Behind the cross beam of a laser cutter runs a steel sheet shelf for a drag chain, and the pleated cover over the beam's rails is open toward it, so a fixed barrier on the shelf must keep dust out along the 1744 mm between two drive boxes. From the shelf's top and the beam's rear face, the cover's open edge is 2 mm forward and its top 48 mm up; the carriage plate passes flush with the beam's face, the carriage's sheet cover passes 55 mm up, and the chain comes no nearer than 72 mm behind. It carries no load beyond its own weight under braking, and 300 are needed a year.

What is missing is a back wall for the way cover, and there is little room between shelf and carriage for it. An angle folded from 1.5 mm DC01, with pile strip along its top, gives that wall. It has a 48 mm upright and a 20 mm foot, and is 1742 mm long so that it drops between the boxes with 1 mm at each end.

The upright's front stands 5 mm behind the beam's face, clear of the carriage plate. Its top is level with the pleated cover and 7 mm below the carriage's sheet cover. The angle alone leaves a slot of 5 + 2 = 7 mm between the upright and the pleated cover, open upward along the whole length, and dust can fall through it. The valleys between the pleats dip up to 18 mm below the cover's top, and their ends open into the slot too. Three rows of self-adhesive pile strip, each 7 mm wide and 8 mm high, are therefore stuck on after painting, side by side along the upright's front from the top edge down. Their 3 x 7 = 21 mm reach past the valleys; the pile touches the pleated cover, and the carriage plate presses it down to 5 mm as it passes.

The foot points backward, away from the beam, where the shelf gives it a flat seat for welding and the chain is still over 45 mm off. The fold also stiffens the long strip. Its inside radius is 3 mm, for the wider die that such a length takes.

The model, in CadQuery:

```python
"""Shelf kerb. x runs along the beam from its middle, y forward and z up; the beam's rear face lies at y = 457, the shelf's top at z = 880."""

import cadquery as cq

T = 1.5
T2 = 2
LONG_BEND = 3  # inside radius of the longest folds, which take a wider die
BOX_IN = 872
SHELF_Z = 878
HOOD_Z1 = 928
KERB_Y = 452

SHELF_X = BOX_IN - 1
KERB_Z = SHELF_Z + T2

# after painting, three rows of 7 x 8 pile strip go on the upright's front, from the top edge down
result = (
    cq.Workplane("YZ")
    .workplane(offset=-SHELF_X)
    .moveTo(KERB_Y - 20, KERB_Z)
    .lineTo(KERB_Y - T - LONG_BEND, KERB_Z)
    .tangentArcPoint((KERB_Y, KERB_Z + T + LONG_BEND), relative=False)
    .lineTo(KERB_Y, HOOD_Z1)
    .lineTo(KERB_Y - T, HOOD_Z1)
    .lineTo(KERB_Y - T, KERB_Z + T + LONG_BEND)
    .tangentArcPoint((KERB_Y - T - LONG_BEND, KERB_Z + T), relative=False)
    .lineTo(KERB_Y - 20, KERB_Z + T)
    .close()
    .extrude(2 * SHELF_X)
)
```
